A hose coupling clamps its adapter with two of these hand levers. The datum is the pivot axis; x runs along the shut lever toward the pipe, y toward the coupling's axis, 29.5 mm away.
- Pivot pin 5.92 mm, between lugs 14 mm apart.
- The adapter is 45.5 mm across, with an R11.1 groove centred at x -1.0, y 0.85. Shutting must push it 0.8 to 1.2 mm along +x against rubber, and the lever must stay shut by itself.
- Opened 122° to 160°, it lets the adapter pass.
- Stops: shut, a surface at y 2.25, x 16 to 25; at 160°, a land 6.55 mm from the pivot, behind the lever.
- A 3 mm clip crosses at x 7.5, y 0.
- It carries a pull ring, two turns of 1.6 mm wire.
- Room: x to 70, y from -10; a pipe's surface at y 8.4 beyond x 45.8.
- Loads: 2.45 kN on the cam, 150 N at the free end.
- Outdoors; 40,000 a year.

The cam is a round lobe of R9.5, centred at x 1.1, y 1.9. Shut, it rests on the groove's flank, having pushed the adapter 0.84 mm with the pin's play taken up. About 25° earlier the push peaks at 1.10 mm, so the rubber holds the lever shut. A flat and a heel 6.5 mm from the pivot clear the adapter by 0.25 mm when the lever is open.

Such a shape, 40,000 times a year, suits investment casting, in stainless 304 for the weather. Only the 6 mm pivot is drilled and reamed; the clip hole and the ring's eye are cast. Bosses make the hub 13.4 mm wide, so it runs between the lugs with 0.3 mm a side.

The handle is 13 mm wide and 8.7 mm deep. Its inner face, at y 2.2, meets the shut stop. At the neck, 150 N gives about 85 MPa, well under yield. The tip turns in to y 5.5, short of the pipe, and a 3 mm web behind it carries the 5 mm eye.

CAD program (build123d, mm):

```python
"""Cam arm."""

from math import radians, tan
from build123d import *

BAND_D = 54.5
LUG_GAP = 14
PIVOT_X = 29.5
PIVOT_D = 6
CLIP_OFFSET = 7.5
POSE = 122
CAM_R, CAM_CENTRE = 9.5, (1.1, 1.9)
CAM_LOW, CAM_LEAD_R = 6.5, 5  # flat and round heel that let the adapter pass an open arm, and their blend into the lobe
HEAD_W, LOBE_W, CROWN_FROM = 11, 8, 1
HUB_D, HUB_W = 9, LUG_GAP - 0.6  # thrust bosses under the lugs
STOP_PLAY = 0.05
BACK, BELLY = -CAM_LOW, PIVOT_X - BAND_D / 2 - STOP_PLAY  # the handle's outer and inner faces; shut, the inner one lies on the band
HANDLE_W, BELLY_W, BEVEL_W = 13, 5.2, 17  # BEVEL_W: where the bevels would meet the back
NECK_TO, NECK_RAMP, NECK_R, NECK_SLANT = 18.5, 2.5, 2.5, 15
KNEE, KNEE_R, TIP, TIP_WALL = 60, 3.5, (66.5, 5.5), 2
WEB_T, WEB_TO, WEB_R = 3, 4.8, 2.6
EYE, EYE_D, SCOOP = (56.5, 0), 5, 4.5
ARM_CLIP_D, ARM_EDGE_R = 4.5, 0.5


def tip_wall(y):
    """A point on the inner face of the arm's turned-in tip."""
    return KNEE - TIP_WALL + (TIP[0] - KNEE) * (y - BACK) / (TIP[1] - BACK), y


pivot_hole = True

scoop_x, scoop_y = EYE[0] - SCOOP, EYE[1] - SCOOP
neck = Vector(CAM_CENTRE) + Vector(CAM_R, 0).rotate(Axis.Z, NECK_SLANT)  # where the neck leaves the cam
with BuildPart() as arm:
    with BuildSketch():  # head: an eccentric circle that runs out into the neck, cut down on its low side
        with Locations(CAM_CENTRE):
            Circle(CAM_R)
        Polygon((-CAM_R, BACK), (neck.X + (neck.Y - BACK) * tan(radians(NECK_SLANT)), BACK), neck, (-CAM_LOW, 0), align=None)
        split(bisect_by=Plane.ZX.offset(BACK))
        split(bisect_by=Plane.YZ.rotated((0, 0, POSE - 90)).offset(-CAM_LOW))
        fillet(vertices().group_by(Axis.Y)[0].sort_by(Axis.X)[0], CAM_LOW)
        fillet(vertices().sort_by(Axis.X)[0], CAM_LEAD_R)
    extrude(amount=HANDLE_W, both=True)
    with BuildSketch(Plane.YZ.offset(CAM_LOW)):  # handle, bevelled toward the body
        Polygon((BACK, -BEVEL_W / 2), (BELLY, -BELLY_W / 2), (BELLY, BELLY_W / 2), (BACK, BEVEL_W / 2), align=None)
    extrude(amount=EYE[0] - CAM_LOW)
    fillet(edges(Select.NEW).filter_by(lambda e: e.center().Y > BACK + 1), NECK_R)
    with BuildSketch():  # scoop for the ring
        Polygon((scoop_x, scoop_y), (KNEE, scoop_y), (KNEE, WEB_TO), (scoop_x, WEB_TO), align=None)
        fillet(vertices().group_by(Axis.X)[0].sort_by(Axis.Y)[0], KNEE_R)
    extrude(amount=HANDLE_W, both=True, mode=Mode.SUBTRACT)
    with BuildSketch():  # turned-in tip
        Polygon((scoop_x + KNEE_R, BACK), (KNEE, BACK), TIP, tip_wall(TIP[1]), tip_wall(scoop_y), (scoop_x + KNEE_R, scoop_y), align=None)
        fillet(vertices().filter_by(lambda v: v.X > EYE[0] and v.Y < BELLY), KNEE_R)
    extrude(amount=HANDLE_W, both=True)
    with BuildSketch():  # web that carries the eye
        Polygon((scoop_x, scoop_y), tip_wall(scoop_y), tip_wall(WEB_TO), (scoop_x, WEB_TO), align=None)
        fillet(vertices().group_by(Axis.X)[0].sort_by(Axis.Y)[-1], WEB_R)
    extrude(amount=WEB_T / 2, both=True)
    with BuildSketch(Plane.XZ):  # widths of head and handle
        side = [(-CAM_R, HEAD_W / 2), (NECK_TO, HEAD_W / 2), (NECK_TO + NECK_RAMP, HANDLE_W / 2), (TIP[0], HANDLE_W / 2)]
        Polygon(*[(x, -z) for x, z in side], *reversed(side), align=None)
    extrude(amount=2 * CAM_R, both=True, mode=Mode.INTERSECT)
    with BuildSketch(Plane.YZ):  # the lobe narrows toward its crest
        with BuildLine():
            crown = TangentArc((CROWN_FROM, HEAD_W / 2), (CAM_CENTRE[1] + CAM_R + 0.5, LOBE_W / 2), tangent=(1, 0))
            Polyline(crown @ 1, crown @ 1 + (0, HEAD_W), crown @ 0 + (0, HEAD_W), crown @ 0)
        make_face()
        mirror(about=Plane.XZ)
    extrude(amount=NECK_TO, both=True, mode=Mode.SUBTRACT)
    with Locations(EYE):
        Hole(EYE_D / 2)
    fillet(edges(), ARM_EDGE_R)
    Cylinder(HUB_D / 2, HUB_W)
    with Locations((CLIP_OFFSET, 0)):
        Hole(ARM_CLIP_D / 2)
    if pivot_hole:
        Hole(PIVOT_D / 2)

result = arm.part
```
